This pin joins an air cylinder's rod eye to the double lever that it swings.

- The lever's two plates are 8 thick, 150 over their outer faces, with 20 mm holes. Welding may add a few tenths to that width.
- The rod eye, 25 wide with a 20 mm bore, sits midway between them. Loose spacers fill the gaps.
- The cylinder pushes and pulls with up to 3.5 kN while the lever turns by 90°.
- A fitter must be able to draw the pin out to one side with hand tools.
- Damp workshop air; 60 a year.

The long span between the plates makes this a bending problem. Half the load, 1.76 kN, acts about 65 mm from the middle of each plate: 114 Nm. On a 19.8 mm pin that gives 150 MPa, which C45 carries without heat treatment. I turn it from bright bar and zinc-plate it.

The shank is 150.8 long, so 0.8 mm is left for the welded width. A head of 28 x 4 stops it at one end. At the other, the pin steps down to 16 mm for a washer, with a groove for a 12 mm E-clip behind it. The washer rests on the step and can't pinch the plates. With the clip off, the pin pulls out toward its head. Chamfers of 0.8 mm help it through the eye and the spacers.

CAD program (OpenSCAD, mm):

```openscad
// Rod pin.

$fn = 96;

PIN_D = 19.8;
PIN_HEAD_D = 28;
PIN_HEAD_H = 4;
PIN_END_D = 16;
WASHER_PLAY = 0.5;
CRADLE_W = 134;
CRADLE_T = 8;
ROD_PIN_FLOAT = 0.8;  // the sides are welded on a jig that holds their outer faces
WASHER_16 = [17, 30, 3];  // hole, outside, thickness
E_CLIP_12 = [23, 1.3];  // DIN 6799, for a 12 mm groove: outside, thickness
CLIP_END = 2.5;
GROOVE_D = 12;
CHAMFER = 0.8;

grip = CRADLE_W + 2 * CRADLE_T;
play = ROD_PIN_FLOAT;

shoulder = grip + play;
groove = shoulder + WASHER_16[2] + WASHER_PLAY;
groove_top = groove + E_CLIP_12[1] + 0.05;
end = groove + E_CLIP_12[1] + CLIP_END;

module pin() {
    rotate_extrude()
        polygon([
            // head
            [0, -PIN_HEAD_H],
            [PIN_HEAD_D / 2 - CHAMFER, -PIN_HEAD_H],
            [PIN_HEAD_D / 2, -PIN_HEAD_H + CHAMFER],
            [PIN_HEAD_D / 2, 0],
            // shank, up to the shoulder
            [PIN_D / 2, 0],
            [PIN_D / 2, shoulder - CHAMFER],
            [PIN_D / 2 - CHAMFER, shoulder],
            [PIN_END_D / 2, shoulder],
            // the groove for an E-clip
            [PIN_END_D / 2, groove],
            [GROOVE_D / 2, groove],
            [GROOVE_D / 2, groove_top],
            [PIN_END_D / 2, groove_top],
            // end
            [PIN_END_D / 2, end - CHAMFER],
            [PIN_END_D / 2 - CHAMFER, end],
            [0, end]
        ]);
}

pin();
```
